Design the rear cap of a mains bench heater; it carries the inlet and a probe socket. Dimensions are from the joint face with the body, the centreline and the bench.

The body is 151 mm wide with its top at 73 mm, 15° shoulders and a 1.8 mm wall. The flat of its top is 121 mm wide. Below height 31.5 its sides step in, at 57° to the bench, to 140 mm at height 23; from height 7 a 32° bevel leads to its flat underside, 124 mm wide, at height 2. It offers two ports for 3.5 mm tapping screws at ±68.5, height 38. At ±68.5, height 57, two hexagon spacers, 7 mm across flats and tapped M4, stand out 15 mm. The well's seal presses up at height 69.3, as far as 7 mm behind the joint, and the well's insulation reaches 9 mm behind it. Between the body's lips, whose undersides are at 69.3 too, the well's opening is 102 mm wide; it runs 2 mm into the cap. From height 69.8 a chamfer widens it to 111 mm and 6.5 mm at the top.

The C14 inlet snaps into a 27.5 x 31.2 mm hole in a 3 mm wall and reaches 26 mm inward with its tabs. The DIN socket has an M16 thread, 12 mm long. Plugs push with up to 50 N. Two 12 mm feet, 3 mm high, go underneath. We make 3,000 a year and would like a mould without slides.

The inlet sets the depth. With a flat back 35 mm behind the joint, its tabs would end at 9 mm, right on the insulation. So a bay carries inlet and socket out to 58 mm, which leaves 23 mm for connectors and wire, while the rest of the cap stays short.

I mould it in flame-retardant PC-ABS with 3 mm walls, the thickness that the inlet's catches need. Everything is drawn lengthwise: the foot seats run out toward the back, and the bay's underside rises at 12°. No slide is needed.

Four bosses of 11.6 mm take the screws. They are cored to 8 mm from behind, so the heads lie deep inside. The upper two are also cored from the front to 8.4 mm, which clears the spacers' 8.1 mm corners. A 3 mm seat is left between the cores. A tapered lip centres the cap in the body, and a land at 69.3 mm meets the seal.

CAD program (CadQuery, mm):

```python
"""Rear cap. x runs to the back from the body's middle, so the joint face is at x = END = 77; y is from the centreline, z from the bench."""

import math
import cadquery as cq

HEIGHT, SIDE, CROWN, WAIST, STEP_Z = 73, 75.5, 60.5, 70, 23
SHOULDER_ANGLE, STEP_ANGLE, EDGE_R = 15, 57, 3
FLOOR, BELLY, BEVEL_ANGLE = 2, 62, 32  # underside
END, LIP_Y, LIP_Z, RIDGE_Y = 77, 51, 69.8, 55.5
BODY_WALL = 1.8
LIP_UNDER = 69.3
PORT_Y = 68.5
PORT_Z = 38
TIE_Z = 57
TIE_D = 4.5
SPACER_L = 15
SPACER_BORE = 8.4
PORTS, TIES = ([(s * PORT_Y, z) for s in (1, -1)] for z in (PORT_Z, TIE_Z))
WIRE_Z = 47
WALL, DRAFT, INSIDE_R, SPIGOT, SPIGOT_LEAD, PLAY = 3, 0.7, 1.2, 3, 7, 0.3
OPENING_X, SCOOP_X = 79, 83.5
REAR_X, BAY_X, BAY_Y, BAY_TOP, BAY_FOOT, BAY_RISE, BAY_R = 112, 135, 63.5, 48.5, 5, 12, 2
INLET_AT, SOCKET_AT = (-29, 29), (29, 29)
INLET_HOLE, SOCKET_D, TUBE_D, TUBE_BORE = (27.5, 31.2), 16, 11.6, 8
FOOT_D = 12
FOOT_H = 3
FOOT_SEAT = 12.6
FOOT_Y = 52
REAR_FOOT_X = 96


def tan(degrees):
    return math.tan(math.radians(degrees))


def inset(points, wall):
    """A counterclockwise polygon with its sides moved in by wall and its corners kept sharp."""
    corners = []
    for (y0, z0), (y, z), (y1, z1) in zip(points[-1:] + points[:-1], points, points[1:] + points[:1]):
        a, b = math.atan2(z - z0, y - y0), math.atan2(z1 - z, y1 - y)
        k = wall / (1 + math.cos(b - a))
        corners.append((y - k * (math.sin(a) + math.sin(b)), z + k * (math.cos(a) + math.cos(b))))
    return corners


def outline(wall=0):
    """The section that body and caps share, set in by wall."""
    half = [(BELLY, FLOOR), (WAIST, FLOOR + (WAIST - BELLY) * tan(BEVEL_ANGLE)), (WAIST, STEP_Z),
            (SIDE, STEP_Z + (SIDE - WAIST) * tan(STEP_ANGLE)), (SIDE, HEIGHT - (SIDE - CROWN) * tan(SHOULDER_ANGLE)), (CROWN, HEIGHT)]
    return inset(half + [(-y, z) for y, z in reversed(half)], wall)


def across(x):
    """The workplane that looks along the cap, at x."""
    return cq.Workplane("YZ", origin=(x, 0, 0))


def tapered(section, x, length, angle):
    """A section at x, drawn out by length; it narrows on its way by angle, or widens if that is negative."""
    near = [(x, y, z) for y, z in section]
    far = [(x + length, y, z) for y, z in inset(section, abs(length) * tan(angle))]
    sides = [(near[i - 1], near[i], far[i], far[i - 1]) for i in range(len(near))]
    faces = [cq.Face.makeFromWires(cq.Wire.makePolygon(ring, close=True)) for ring in (near, far, *sides)]
    return cq.Workplane(obj=cq.Solid.makeSolid(cq.Shell.makeShell(faces)))


def cones(x, places, r, end_r, length):
    """Cones that stand on the section at x and point to the back."""
    cone = cq.Solid.makeCone(r, end_r, length)
    return across(x).pushPoints(places).eachpoint(lambda loc: cone.moved(loc), True)


def rear_shape(wall=0):
    """The rear cap's outside, or with wall the room in it."""
    shape = (
        tapered(outline(wall), END, REAR_X - wall - END, DRAFT)
        .edges()
        .filter(lambda e: e.Center().x > REAR_X - wall - 1 or e.Center().x > END + 1 and abs(e.Center().y) > SIDE - wall - 1)
        .fillet(INSIDE_R if wall else EDGE_R)
    )
    # Socket bay; its underside rises toward the back
    y, top = BAY_Y - wall, BAY_TOP - wall
    root = [(-y, 0), (y, 0), (y, top), (-y, top)]
    underside = cq.Plane(origin=(REAR_X, 0, BAY_FOOT), xDir=(1, 0, tan(BAY_RISE)), normal=(-tan(BAY_RISE), 0, 1))
    bay = (
        tapered(root, REAR_X - 5, BAY_X - wall - REAR_X + 5, DRAFT)
        .cut(cq.Workplane(underside).workplane(offset=wall).rect(200, 200).extrude(-50))
        .edges()
        .filter(lambda e: e.Center().x > REAR_X)
        .fillet(INSIDE_R if wall else BAY_R)
    )
    return shape.union(bay)


def scoop():
    """The well's opening and its chamfer, as they run into both caps."""
    sections = [
        cq.Sketch().rect(2 * x, 2 * y).vertices().fillet(x - END + 0.5).moved(cq.Location((0, 0, z)))
        for z, x, y in ((LIP_UNDER - 1, OPENING_X, LIP_Y), (LIP_Z, OPENING_X, LIP_Y), (HEIGHT, SCOOP_X, RIDGE_Y))
    ]
    return cq.Workplane("XY").placeSketch(*sections).loft(ruled=True)


def spigot():
    """Tapered lips that enter the body's end along its floor, between its ports and under its shoulders."""
    return (
        across(END)
        .rect(2 * SIDE, 2 * (STEP_Z - 3))
        .pushPoints([(0, WIRE_Z)])
        .rect(2 * SIDE, 12)
        .pushPoints([(CROWN + 2, HEIGHT), (-CROWN - 2, HEIGHT)])
        .rect(5, 12)
        .extrude(-SPIGOT)
        .cut(across(END).polyline(outline(WALL)).close().extrude(-SPIGOT))
        .intersect(tapered(outline(BODY_WALL + PLAY), END, -SPIGOT, SPIGOT_LEAD))
    )


def lining(places, d):
    """What stands inside a cap's walls: screw bosses, and the land for the rim seal, level with the body's lips."""
    top = 2 * HEIGHT - LIP_UNDER
    land = [(-RIDGE_Y, LIP_UNDER), (RIDGE_Y, LIP_UNDER), (RIDGE_Y, top), (-RIDGE_Y, top)]
    return (
        tapered(land, END, 80, -DRAFT)
        .union(cones(END, places, d / 2, d / 2 + 80 * tan(DRAFT), 80))
        .intersect(rear_shape(WALL / 2))
    )


def foot_seats(x):
    """Shallow seats that run out toward the cap's closed end, the way it is drawn."""
    place = cq.Plane(origin=(x, 0, FOOT_H + FOOT_D / 2 * tan(DRAFT)), xDir=(1, 0, tan(DRAFT)), normal=(-tan(DRAFT), 0, 1))
    return (
        cq.Workplane(place)
        .pushPoints([(20, FOOT_Y), (20, -FOOT_Y)])
        .slot2D(40 + FOOT_SEAT, FOOT_SEAT)
        .extrude(-FOOT_H)
    )


cap = (
    rear_shape()
    .cut(rear_shape(WALL))
    .union(lining(PORTS + TIES, TUBE_D))
    .cut(scoop())
    .union(spigot())
)
# The screw bosses are cored from behind; the upper two also from the front, for the tie rods' spacers
for places, clear, seat in ((PORTS, 3.9, WALL), (TIES, TIE_D, SPACER_L + WALL)):
    cap = cap.cut(cones(END + seat, places, TUBE_BORE / 2, TUBE_BORE / 2 + (REAR_X - END) * tan(0.5), REAR_X - END))
    cap = cap.cut(across(END + seat).pushPoints(places).circle(clear / 2).extrude(-WALL))
cap = cap.cut(cones(END, TIES, SPACER_BORE / 2 + SPACER_L * tan(0.5), SPACER_BORE / 2, SPACER_L))
cap = cap.cut(across(BAY_X).pushPoints([INLET_AT]).rect(*INLET_HOLE).extrude(-WALL - INSIDE_R))
cap = cap.cut(across(BAY_X).pushPoints([SOCKET_AT]).circle(SOCKET_D / 2 + 0.15).extrude(-WALL - INSIDE_R))
cap = cap.cut(foot_seats(REAR_FOOT_X))

result = cap
```
